- It carries a walking robot's computer and servo driver board behind the torso, and shields them when it falls on its back: about 400 N (0.8 J stopped in 2 mm).
- Datum: shoulder axis at the robot's middle; x forward, y left, z up.
- Torso: two 2 mm side plates, outer faces y = ±28.7, rear edges x = -25, with M2 threads at x = -22, z = 6.3 and -28.5.
- Computer: 30 wide, 65 high, 1.4 thick; front face x = -52.3, centre y = -6.8, z = -23; 2.75 mm holes on 23 x 58; parts 3.2 mm high on its rear, where header pins stand out 4.8 mm.
- That 2 x 20 header plugs into a socket on the driver board's rear: 5.1 wide, 50.8 high, 7.1 deep, centre y = 4.7, z = -23.
- Sockets face -y: USB at z = -1.5 and -14.1 (plug 10.6 x 8.5), video at -43.1.
- Driver board: 1.6 thick, rear face x = -42.7, screw holes at (y, z) = (-17.7, -0.2), (-17.7, -41.5), (18.5, 3); lower left edge y = 22.
- A flat camera cable, 6 mm wide, arrives from above and needs strain relief.
- The head turns above z = 13.
- 100 a year.

Clips, pegs, posts and thin walls in one piece would suit a moulding, but 100 a year won't pay for the tool. It is printed in light grey resin, standing on its top edge.

Two 2.5 mm walls overlap the side plates and screw to them. Inside each, a 2 mm rib butts against the plate's rear edge. In a fall the ribs press with about 400 / (2 x 2 x 53) = 1.9 MPa, and the screws are spared. The walls end at x = -60, 3 mm behind the computer's parts but only 1.5 mm behind its header pins.

The computer sits on two pegs and clicks under two hooks with 0.4 mm barbs. The hooks taper from 1.6 to 0.8 mm and bend within the printed layers. A spine supports its front face close to the sockets.

USB notches are 11 mm high for the 10.6 mm plug. Three 6 mm posts take the driver board's screws, and a slotted guide holds its lower left edge. The camera cable is laced through two slots in the crossbar.

The crossbar's cut for the header socket has 0.4 mm of room a side, and so reaches y = 7.64 and opens into the left hook's recess, which starts at 7.55. With 0.3 mm a side it would stop 0.01 mm short of the recess, and that film can't be printed.

CAD program (CadQuery, mm):

```python
"""Backpack frame."""

import cadquery as cq

THICK_SHEET = 2
LEAD_IN = 0.3
PLAY = 0.1
LOOSE, PRINTED_CLEAR = 0.15, 2.4  # play a side at laser-cut and printed faces; M2 clearance hole in resin
SHOULDER_Z = 167
ROOF_Z = 176
TORSO_IN = 26.7
TORSO_REAR = -25
PACK_X, PACK_Z, PACK_T = (-60, -19), (122, ROOF_Z), 2.5
PACK_SCREWS = [(-22, 173.3), (-22, 138.5)]
PACK_NOTCH_X, PACK_BAR_Z, PACK_STEP_Z = -50.7, 164.5, 132
PACK_SHOULDER = 12  # a rib in each wall bears on the torso side's rear edge, so that a fall on the back doesn't load the screws
USB_NOTCH = 11
PI, PI_HOLES, PI_HOLE_D, PI_X, PI_Y, PI_Z = (30, 65, 1.4), (23, 58), 2.75, -52.3, -6.8, 144  # Raspberry Pi Zero
PI_PARTS = [(-12.2, 21.5, 5.6, 7.6, 2.7), (-12.2, 8.9, 5.6, 7.6, 2.7), (-11.8, -20.1, 7.6, 11.2, 3.2),  # two micro USB, mini HDMI
            (0, 30.5, 17, 4, 1.2), (-1.5, -6.5, 12, 12, 1.2), (1.9, -25.5, 12, 11.5, 1.4), (1.9, -29.5, 11, 7, 1), (-1, 12, 3.5, 7, 0.8), (-2.5, 22, 3, 3, 1.4),
            (-2.5, 25.8, 2.8, 3, 1.2), (-6.5, 21, 2.8, 3, 1.2), (-6.5, 17.5, 3.2, 2, 1), (5, 0.8, 2, 3, 0.8), (7.4, 0.8, 1.8, 3, 0.8), (7.4, -4.5, 1.2, 3, 0.8),
            (-4.5, -15.5, 3.2, 2.5, 0.8)]
HOOK_W, HOOK_L, HOOK_T, HOOK_BARB, HOOK_NOSE, HOOK_ROOM = 11.5, 5.9, (1.6, 0.8), 0.4, 1.5, 0.8
HOOKS_Z = {-1: 134, 1: PACK_BAR_Z}  # lower edges of the right one and the left one
BAR_FRONT, RIBBON_SLOT, RIBBON_SLOTS_X = -45.7, (0.8, 12.5), (-47.3, -50.4)  # the camera's cable is laced down and up through the bar
PIN_PITCH = 2.54
HEADER_T = 2.5
SOCKET_H = 7.1
GPIO_Y = PI_Y + PI_HOLES[0] / 2
BOARD = (33, 73, 1.6)
BOARD_Y = 5.5
BOARD_Z = 137
BOARD_X = PI_X + HEADER_T + SOCKET_H
SPINE_AT, GUIDE_H, GUIDE_LIP = -23.2, 8, 1.5
BOARD_SCREWS = [(SPINE_AT, 29.8), (SPINE_AT, -11.5), (13, 33)]
POST_D = 6
POST_PILOT = 1.9
PILOT_DEEP = 6


def block(x, y, z):
    """A box between two values on each axis."""
    return cq.Workplane(origin=(sum(x) / 2, sum(y) / 2, sum(z) / 2)).box(abs(x[1] - x[0]), abs(y[1] - y[0]), abs(z[1] - z[0]))


def snap_hook(part, side, low):
    """A hook at that edge of the computer, on a foot that steps the frame round its arm. It bends within the printed layers."""
    edge, root, catch = PI_Y + side * PI[0] / 2, PI_X + HOOK_L, PI_X - PI[2] - PLAY
    back, tip = (LOOSE + t for t in HOOK_T)
    high = (low, low + HOOK_W)

    def across(*offsets):
        return [edge + side * v for v in offsets]

    foot = block((PACK_NOTCH_X, root + PACK_T), across(-HOOK_ROOM - PACK_T, back + (HOOK_ROOM + PACK_T) * (side > 0)), high)
    recess = block((PI_X, root), across(LOOSE - HOOK_ROOM, back + HOOK_ROOM), high)
    arm = [(root, LOOSE), (catch, LOOSE), (catch, -HOOK_BARB), (catch - LEAD_IN, -HOOK_BARB), (catch - HOOK_NOSE, LOOSE), (catch - HOOK_NOSE, tip), (catch, tip), (root, back)]
    hook = cq.Workplane("XY", origin=(0, 0, low)).polyline([(x, *across(v)) for x, v in arm]).close().extrude(HOOK_W)
    return part.union(foot).cut(recess).union(hook)


def make_backpack_frame():
    """Origin on the shoulder axis. The right wall is notched for the computer's sockets; a guide on the left one holds the board beside its plugs.
    The spine lies between the two boards and bears the computer's edge under its sockets"""
    def height(*levels):
        return [z - SHOULDER_Z for z in levels]

    inner = TORSO_IN + THICK_SHEET
    bar = (PACK_NOTCH_X, PACK_NOTCH_X + PACK_T)
    notches = [(PI_Z + z - USB_NOTCH / 2, PI_Z + z + USB_NOTCH / 2) for _, z, *_ in PI_PARTS[:2]] + [(PACK_Z[0], PACK_STEP_Z)]
    part = (
        block(PACK_X, (inner, inner + PACK_T), height(*PACK_Z))
        .union(block((TORSO_REAR - PACK_SHOULDER, TORSO_REAR), (TORSO_IN, inner), height(*PACK_Z)))
        .mirror("XZ", union=True)
    )
    for notch in notches:
        part = part.cut(block((PACK_X[0], PACK_NOTCH_X), (-inner - PACK_T, -inner), height(*notch)))
    part = (
        part.union(block(bar, (-inner, inner), height(PACK_BAR_Z, ROOF_Z)))
        .union(block((PI_X, bar[0]), (PI_Y - PI[0] / 2, PI_Y + PI[0] / 2), height(PACK_BAR_Z, ROOF_Z)))
        .union(block((bar[1], BAR_FRONT), (-inner, PI_Y + PI[0] / 2), height(PACK_BAR_Z, ROOF_Z)))
        .union(block((PI_X, BOARD_X), [BOARD_Y + SPINE_AT + s * PACK_T / 2 for s in (-1, 1)], height(PACK_Z[0], ROOF_Z)))
    )
    for side, low in HOOKS_Z.items():
        part = snap_hook(part, side, low - SHOULDER_Z)
    # The header socket's cut runs into the left hook's recess, so that no film is left between them
    part = part.cut(block((PI_X, BOARD_X), [GPIO_Y + s * (PIN_PITCH + LEAD_IN + PLAY) for s in (-1, 1)], height(PACK_BAR_Z, PI_Z + 10 * PIN_PITCH + LEAD_IN)))
    for x in RIBBON_SLOTS_X:
        part = part.cut(block((x - RIBBON_SLOT[0] / 2, x + RIBBON_SLOT[0] / 2), (PI_Y - RIBBON_SLOT[1] / 2, PI_Y + RIBBON_SLOT[1] / 2), height(PACK_BAR_Z, ROOF_Z)))

    posts = [(BOARD_Y + y, BOARD_Z + z - SHOULDER_Z) for y, z in BOARD_SCREWS]
    part = part.union(cq.Workplane("YZ", origin=(bar[0], 0, 0)).pushPoints(posts).circle(POST_D / 2).extrude(BOARD_X - bar[0]))
    pins = (
        cq.Workplane("YZ", origin=(PI_X, PI_Y, PI_Z + PI_HOLES[1] / 2 - SHOULDER_Z))
        .pushPoints([(-PI_HOLES[0] / 2, 0), (PI_HOLES[0] / 2, 0)])
        .circle(PI_HOLE_D / 2 - LOOSE)
        .extrude(-PI[2] - LEAD_IN)
        .faces("<X").edges().chamfer(LEAD_IN)
    )
    part = part.union(pins)

    edge, slot, guide = BOARD_Y + BOARD[0] / 2, (BOARD_X - LOOSE, BOARD_X + BOARD[2] + LOOSE), height(PACK_Z[0], PACK_Z[0] + GUIDE_H)
    part = (
        part.union(block((slot[0] - PACK_T, slot[1] + PACK_T), (edge - GUIDE_LIP, inner), guide))
        .cut(block(slot, (BOARD_Y, edge + 2 * LOOSE), guide))
    )
    # Lead-in for the board at the lower end of the guide and the spine
    part = (
        part.edges("|Y")
        .filter(lambda e: abs(e.Center().z - guide[0]) < 1e-3 and slot[0] - PLAY < e.Center().x < slot[1] + PLAY)
        .chamfer(2 * LEAD_IN)
    )
    pilots = cq.Workplane("YZ", origin=(BOARD_X, 0, 0)).pushPoints(posts).circle(POST_PILOT / 2).extrude(-PILOT_DEEP)
    screws = (
        cq.Workplane("XZ")
        .pushPoints([(x, z - SHOULDER_Z) for x, z in PACK_SCREWS])
        .circle(PRINTED_CLEAR / 2)
        .extrude(inner + PACK_T, both=True)
    )
    return part.cut(pilots).cut(screws)


result = make_backpack_frame()
```
